To level a hung wall cabinet, an M4 screw draws this piece along a ramp, and the piece tilts the steel hook that carries the cabinet. Take the screw's axis as datum: it rises to the rear at 25 degrees. The ramp is the underside of a 6 mm thick web, parallel to the axis and 3.6 mm above it, and is free from 25.5 to 50 mm behind the screw's head. The hook has two upright cheeks, 2 mm thick and 6.4 mm apart, centred on the web. At mid-setting their top edges are level and cross the axis 37 mm behind the head; they tilt by about 10 degrees in all. With the hook at its rear limit they press upward with up to 1,100 N, and the piece should travel at least 15 mm. Two go in each cabinet, 40,000 a year.

The piece has to hold a thread between the hook's cheeks and also press on top of them, so it has two widths. The core is 6 mm wide and sits in the 6.4 mm gap, which keeps it from turning with the screw. Above it, wings widen it to 10.4 mm and cover both cheeks.

The wings' soles are rounded to a 15 mm radius, because the hook tilts under them and a flat sole would ride on a corner.

It is 8 mm long, which gives two diameters of M4 thread and leaves 16.5 mm of travel on the ramp. At the lowest setting the cheeks' edges slope about 5 degrees down to the rear, and their push leans with them, so the screw is pulled with about 1,100 N x sin 30 = 550 N, before friction. The height of 7.2 mm puts the thread in the middle, with the top on the ramp.

Die-cast zinc gives this shape directly, with draft from its middle; only the hole is drilled and tapped.

The model, in CadQuery:

```python
"""Hanger wedge. The M4 screw draws it along the web's ramp, and its wings press the hook down.

x points to the rear and y up, and z = 0 is the middle of the web.
The screw's axis starts under its head at LIFT_HEAD, not at the origin.
"""

import math

import cadquery as cq

DRAFT = 1
WEB_T = 6
LIFT_HEAD = cq.Vector(66, -12.5)
LIFT_ANGLE = 25
WEDGE_AT, WEDGE_L, WEDGE_H, WEDGE_SOLE_R = 33, 8, 7.2, 15
HOOK_UP = 3
HOOK_T = 2
HOOK_GAP = 6.4
M4 = 4


def polar(radius, angle):
    a = math.radians(angle)
    return cq.Vector(radius * math.cos(a), radius * math.sin(a), 0)


drilled = True

middle = LIFT_HEAD + polar(WEDGE_AT + WEDGE_L / 2, LIFT_ANGLE)
profile = (
    cq.Sketch()
    .push([(middle.x, middle.y)])
    .rect(WEDGE_L, WEDGE_H, angle=LIFT_ANGLE)
    .reset()
    .vertices()
    .fillet(0.5)
    .reset()
)
wing_profile = (
    profile.copy()
    .push([(middle.x, HOOK_UP + WEDGE_SOLE_R - 0.06)])
    .circle(WEDGE_SOLE_R, mode="i")
    .reset()
)

wings = cq.Workplane("XY").placeSketch(wing_profile).extrude(HOOK_GAP / 2 + HOOK_T, taper=DRAFT)
wedge = (
    cq.Workplane("XY")
    .placeSketch(profile)
    .extrude(WEB_T / 2, taper=DRAFT)
    .union(wings)
    .mirror("XY", union=True)
)
if drilled:
    screw_plane = cq.Plane(origin=middle, xDir=(0, 0, 1), normal=polar(1, LIFT_ANGLE))
    wedge = wedge.cut(cq.Workplane(screw_plane).circle(M4 / 2).extrude(WEDGE_L, both=True))

result = wedge
```
